- Closes an oil-filled gearmotor box that tilts the cameras of an underwater vehicle.
- Datum: the motor shaft's axis on the box's open face; x across, y up.
- Box: x -38 to 38, y -40 to 140, corners of 8 mm radius. Its pocket is x -27 to 27, y -28 to 112.
- M4 threads in its rim: x ±32.5 at y -20, 42 and 104; x 0 at y -34 and 120.
- A gasket, 1.3 mm thick when squeezed, lies between.
- The lid carries an M16 x 1.5 electrical connector and an M16 x 1.5 oil-hose fitting, both with 11 mm tails and 22 mm hexagons, and an M10 bleed plug with a 14 mm hexagon. The bleed must catch the last air.
- The motor's top lies 5 mm below the open face.
- Oil stands 0.3 bar over the sea, to 300 m.
- 12 a year.

The oil balances the depth, so only 0.3 bar pushes on this lid: 0.03 x 54 x 140 = 227 N, shared by eight screws. Strength doesn't set its thickness; the fittings do. At 8 mm each M16 x 1.5 thread has five turns, and the 11 mm tails end about 3 mm over the motor. Below about 5 mm they would touch it.

I mill it from 6061-T6 plate with the box's own outline, and anodise it. Flat faces suit the gasket and the fittings' seals.

All three ports lie on the middle line. The bleed is at y 106, where its hexagon still clears the top screw's head by 2 mm. Air leaves through the thread's 8.5 mm core, which reaches y 110, 2 mm under the pocket's top at y 112; with the bleed at y 103, 5 mm of air would stay. The box is filled leaning back, lid upward, so the last 2 mm leave too. The connector is at y 80, which leaves 5 mm between the hexagons. The oil port is at y 0, far from the bleed, so filling pushes the air up and out.

CAD program (build123d, mm):

```python
"""Tilt lid. z = 0 is its inner face, which lies on the gasket, 1.3 mm over the box's open face."""

from build123d import *

DECK_UNDER = 520
TILT_Z = 380
TILT_BOX = (38, -40, DECK_UNDER - TILT_Z)
TILT_LID = 8
TILT_LID_SCREWS = [(s * 32.5, y) for s in (1, -1) for y in (-20, 42, 104)] + [(0, -34), (0, 120)]
TILT_PORT = (0, 80)
TILT_OIL, TILT_BLEED = (0, 0), (0, 106)  # where oil comes in, and where air leaves, close under the pocket's top
PORT_THREAD = 16  # the connector and the oil-hose fitting, M16 x 1.5
CLEAR = {3: 3.4, 4: 4.5, 5: 5.5, 6: 6.6, 8: 9, 10: 11, 12: 13.5, 16: 17}
Z = Vector(0, 0, 1)


def outline(corners, plane=Plane.XY):
    """A sketch through corners, rounded where they have a radius."""
    with BuildSketch(plane) as sketch:
        Polygon(*[c[:2] for c in corners], align=None)
        for x, y, *radius in corners:
            if radius:
                fillet(sketch.vertices().sort_by_distance((x, y, 0))[0], radius[0])
    return sketch.sketch


def both_sides(corners):
    return corners + [(-c[0], *c[1:]) for c in reversed(corners)]


def cut_hole(corners):
    rim = [(0, 0, 1), (corners[0][0], 0, 1), *[(r, 0, z) for r, z in corners[1:]]]
    add(Solid.revolve(Face(Wire.make_polygon(rim)), 360, Axis.Z), mode=Mode.SUBTRACT)


def bored(d, depth):
    cut_hole([(d / 2, 0), (d / 2, -depth), (0, -depth)])


def tilt_outline(sizes, radius, z):
    half, low, high = sizes
    return outline(both_sides([(half, low, radius), (half, high, radius)]), Plane.XY.offset(z))


with BuildPart() as lid:
    extrude(tilt_outline(TILT_BOX, 8, 0), TILT_LID, dir=Z)
    with Locations(*[(x, y, TILT_LID) for x, y in TILT_LID_SCREWS]):
        bored(CLEAR[4], TILT_LID)
    with Locations((*TILT_PORT, TILT_LID), (*TILT_OIL, TILT_LID)):
        bored(PORT_THREAD, TILT_LID)
    with Locations((*TILT_BLEED, TILT_LID)):
        bored(10, TILT_LID)  # tapped M10

result = lid.part
```
